A desk vacuum needs a fan that draws about 1.8 l/s through a 16 mm inlet below it and throws the crumbs in that air outward. Crumbs are up to 2.5 mm.

Datum: the fan chamber's ceiling on the fan's axis, distances measured downward. The motor's 2 mm shaft comes through the ceiling and ends at 6.45 mm. Its last 5 mm are lightly knurled, 2.06 over the crests. The chamber's radius is 22.5 at the ceiling and 25.8 from 4 mm down. A fixed plate with the inlet in it lies at 10.2 mm. Keep 1 mm clear of everything fixed.

It turns one way, clockwise seen from above, at 9,700 rpm. The motor is rated at 0.7 mN m and stalls at 3. Make 200,000 a year.

Pressure comes from tip speed. At 36 mm across the tip runs at 18.3 m/s, and ½ × 1.2 × 18.3² gives about 200 Pa, with 4.5 mm left to the chamber's wall at the ceiling.

I mould it in acetal, which is tough under crumb strikes and keeps a press fit. A 1.2 mm disc carries six curved blades on its underside. There is no lower shroud, so the blades draw straight from the tool and crumbs cannot lodge in closed channels. The blades are cut back in a cone at the eye to let crumbs in. The whole is 8 mm tall, which leaves 1 mm above and 1.2 mm below.

The hub, 5.6 mm across, has a blind 1.98 mm bore. It is pressed on until it bottoms on the shaft's end, and that sets the height without a gauge. Taken as a plain 2 mm shaft, the fit stretches the bore by 0.02 / 1.98 = 1 %, which I estimate at 23 MPa of hoop stress. The knurl's crests bite in to carry the torque.

CAD program (FreeCAD, mm):

```python
"""Impeller. The origin is on the axis at the disc's upper face, 1 mm below the chamber's ceiling; z points up."""

import FreeCAD as App
import Part
from FreeCAD import Vector
from math import asin, atan2, cos, degrees, radians, sin, sqrt, tan

BRISTLE_OUT = 3
CUP_H = 22
CUP_Z = BRISTLE_OUT
DECK_Z = CUP_Z + CUP_H
WALL = 1.6
THIN = 1.2  # inner walls
BORE_DRAFT = 0.6  # bores, bosses and ribs
PLAY = 0.1
LEAD_IN = 0.3
INLET_D = 16
BELL_H = 4
SHAFT_L = 9
WASHER_SET = 1.35
WASHER_SEAT = 0.4
FAN_D, FAN_H, FAN_CLEAR, BLADES = 36, 8, 1, 6
BLADE_T, BLADE_ROOT_R, BLADE_SWEEP, BLADE_R = 1.2, 4.5, 48, 14.5
HUB_D, HUB_BORE, HUB_FLOOR = 5.6, 1.98, 1.4  # pressed on until the blind bore bottoms on the shaft; 23 MPa of hoop stress
MOTOR_Z = DECK_Z + BELL_H + WALL - WASHER_SEAT + WASHER_SET
FAN_Z = DECK_Z + BELL_H - FAN_CLEAR


def lean(height, angle):
    return height * tan(radians(angle))


def polar(radius, angle):
    return Vector(radius * cos(radians(angle)), radius * sin(radians(angle)), 0)


def pin(d, start, end, draft=BORE_DRAFT):
    """A round boss or hole along z: d across at start, and wider by its draft toward end (narrower, if negative)."""
    height = abs(end - start)
    base, direction = Vector(0, 0, start), Vector(0, 0, 1 if end > start else -1)
    if draft:
        return Part.makeCone(d / 2, d / 2 + lean(height, draft), height, base, direction)
    return Part.makeCylinder(d / 2, height, base, direction)


def hole(d, mouth, end, draft=0):
    """A hole along z with a lead-in at its mouth."""
    lead_in = pin(d + 2 * LEAD_IN, mouth, mouth + (2 if end > mouth else -2) * LEAD_IN, -45)
    return pin(d, mouth, end, draft).fuse(lead_in)


def blade_profile(z, t):
    """The blade's section at height z: a slot t wide along the camber arc."""
    root = Vector(BLADE_ROOT_R, 0, 0)
    tip = polar(FAN_D / 2 - BLADE_T / 2 - PLAY, BLADE_SWEEP)
    chord = tip - root
    heading = degrees(atan2(chord.y, chord.x))
    half = degrees(asin(chord.Length / 2 / BLADE_R))
    center = (root + tip) * 0.5 + polar(sqrt(BLADE_R**2 - (chord.Length / 2) ** 2), heading + 90)
    middle = heading - 90
    first, last = middle - half, middle + half
    outer, inner = BLADE_R + t / 2, BLADE_R - t / 2
    arcs = [
        (center + polar(outer, first), center + polar(outer, middle), center + polar(outer, last)),
        (center + polar(outer, last), tip + polar(t / 2, last + 90), center + polar(inner, last)),
        (center + polar(inner, last), center + polar(inner, middle), center + polar(inner, first)),
        (center + polar(inner, first), root + polar(t / 2, first - 90), center + polar(outer, first)),
    ]
    up = Vector(0, 0, z)
    return Part.Wire([Part.Arc(a + up, b + up, c + up).toShape() for a, b, c in arcs])


hub_end = MOTOR_Z - SHAFT_L - FAN_Z
blade = Part.makeLoft(
    [blade_profile(-THIN, BLADE_T), blade_profile(-FAN_H, BLADE_T - 2 * lean(FAN_H - THIN, BORE_DRAFT))],
    True,
    True,
)

# the eye is cut back so that crumbs pass
eye = Part.makeCone(INLET_D / 2 + 1, BLADE_ROOT_R - 1, FAN_H / 2, Vector(0, 0, -FAN_H))
eye.rotate(Vector(0, 0, 0), Vector(0, 0, 1), 180)  # keeps the cone's seam clear of the blade
blade = blade.cut(eye)
blades = [blade.rotated(Vector(0, 0, 0), Vector(0, 0, 1), i * 360 / BLADES) for i in range(BLADES)]

disc = Part.makeCylinder(FAN_D / 2, THIN, Vector(0, 0, -THIN))

hub_bottom = hub_end - HUB_FLOOR
hub = pin(HUB_D, -THIN, hub_bottom, -BORE_DRAFT)
hub = hub.makeChamfer(2 * LEAD_IN, [e for e in hub.Edges if abs(e.CenterOfMass.z - hub_bottom) < 0.01])

impeller = disc.multiFuse([hub] + blades).removeSplitter()
impeller = impeller.cut(hole(HUB_BORE, 0, hub_end))

result = impeller
Part.show(result)
```
